- The upright, turning support of a robot's camera head, with the head's wires through its middle.
- Datum: the underside of a box roof 4.8 mm thick; up is plus.
- Head: a flat plate 5 mm above the roof, held by four M5 screws on a 38 mm circle, which reach 10 mm down.
- Seal: in the roof, for a 50 mm shaft.
- Pinions: two, bronze, module 1, 22 teeth, from −12 to −2 mm, on axes 51 mm away. One drives, one turns a sensor.
- Bearings: two 6005 (25 × 47 × 12 mm), upper faces at −24 and −44 mm. A 12 mm set screw collar follows below the lower one.
- Room: 86 mm across down to −24 mm.
- Wires: a bundle of 5 mm, fed through without its plugs.
- Load: a head of about 6 kg; 10 N m peak.
- Rain reaches the top.
- 40 a year.

With 22 teeth on 51 mm centres, the large gear needs 80 teeth of module 1. I make gear, flange and shaft in one piece. The teeth then run true to the bearings, and no key or joint takes up the room round the wires. It costs a bar over 82 mm thick and much turning, which is acceptable for 40 a year.

The seal runs on the 50 mm flange where rain reaches it, so the material is 303 stainless. It also cuts well and runs against the bronze pinions. The peak tooth force is only 10 / 0.040 = 250 N.

The flange rises 5 mm above the roof and has four M5 threads, 12 mm deep. Below the teeth a 31 mm shoulder rests on the upper bearing. The 25 mm shaft passes both bearings and ends 13 mm below them, for the collar. A 14 mm bore takes the wires and leaves a 5.5 mm wall.

CAD program (CadQuery, mm):

```python
"""Pan spindle."""

import math
import cadquery as cq


def ring(circle, count, start=0):
    """Places evenly spaced on a pitch circle."""
    turns = [math.radians(start + 360 * k / count) for k in range(count)]
    return [(circle / 2 * math.cos(t), circle / 2 * math.sin(t)) for t in turns]


WALL = 4.76
PITCH = {3: 0.5, 4: 0.7, 5: 0.8, 6: 1, 8: 1.25, 10: 1.5, 16: 1.5, 20: 1.5, 22: 1.5}
LEAD_IN = 0.5
TIGHT = 0.02
SMALL_BEARING = (25, 47, 12)
PAN_TEETH = 80
PAN_BLOCK_H = 56
PAN_POCKET = 24
PAN_BOLTS = ring(38, 4, 45)
PAN_BORE = 14
PAN_GAP = 5
PAN_GEAR_Z = (-12, -2)


def tapped(body, level, places, m, depth):
    """A blind thread over a core hole that is two and a half pitches deeper."""
    core = round(m - PITCH[m] + 0.01, 1)
    for d, deep in ((m, depth), (core, depth + 2.5 * PITCH[m])):
        body = body.faces(">Z").workplane(origin=(0, 0, level)).pushPoints(places).hole(d, deep)
    return body


def teeth(module, count):
    """An involute gear's outline, 20 degrees, with a tooth on +X and a tenth of the module as backlash."""
    pitch_r, angle = module * count / 2, math.radians(20)
    base, root, tip = pitch_r * math.cos(angle), pitch_r - 1.22 * module, pitch_r + module
    low = max(base, pitch_r - 0.85 * module)

    def involute(a):
        return math.tan(a) - a

    def half(r):
        return (math.pi / 2 - 0.1) / count + involute(angle) - involute(math.acos(base / r))

    def point(r, a):
        return (r * math.cos(a), r * math.sin(a))

    foot = half(low) + 0.28 * module / root
    outline = cq.Workplane("XY", origin=(0, 0, PAN_GEAR_Z[0])).moveTo(*point(root, -foot))
    for k in range(count):
        mid, then = 2 * math.pi * k / count, 2 * math.pi * (k + 1) / count
        up, down = ([point(r, mid + s * half(r)) for r in (low, pitch_r, tip)] for s in (-1, 1))
        outline = (
            outline.lineTo(*up[0])
            .threePointArc(up[1], up[2])
            .threePointArc(point(tip, mid), down[2])
            .threePointArc(down[1], down[0])
            .lineTo(*point(root, mid + foot))
            .lineTo(*point(root, then - foot))
        )
    return outline.close()


top, end = WALL + PAN_GAP, -PAN_BLOCK_H - 13
seat_r, shaft_r, head_r = (SMALL_BEARING[0] + TIGHT / 2) / 2, 31 / 2, 50 / 2

spindle = (
    cq.Workplane("XZ")
    .polyline([
        (0, end),
        (seat_r - LEAD_IN, end),
        (seat_r, end + LEAD_IN),
        (seat_r, -PAN_POCKET),
        (shaft_r - LEAD_IN, -PAN_POCKET),
        (shaft_r, -PAN_POCKET + LEAD_IN),
        (shaft_r, PAN_GEAR_Z[0]),
        (head_r, PAN_GEAR_Z[0]),
        (head_r, top - LEAD_IN),
        (head_r - LEAD_IN, top),
        (0, top),
    ])
    .close()
    .revolve(360, (0, 0, 0), (0, 1, 0))
)
gear = teeth(1, PAN_TEETH).extrude(PAN_GEAR_Z[1] - PAN_GEAR_Z[0])

spindle = spindle.union(gear).faces(">Z").workplane(origin=(0, 0, top)).hole(PAN_BORE)

result = tapped(spindle, top, PAN_BOLTS, 5, 12)
```
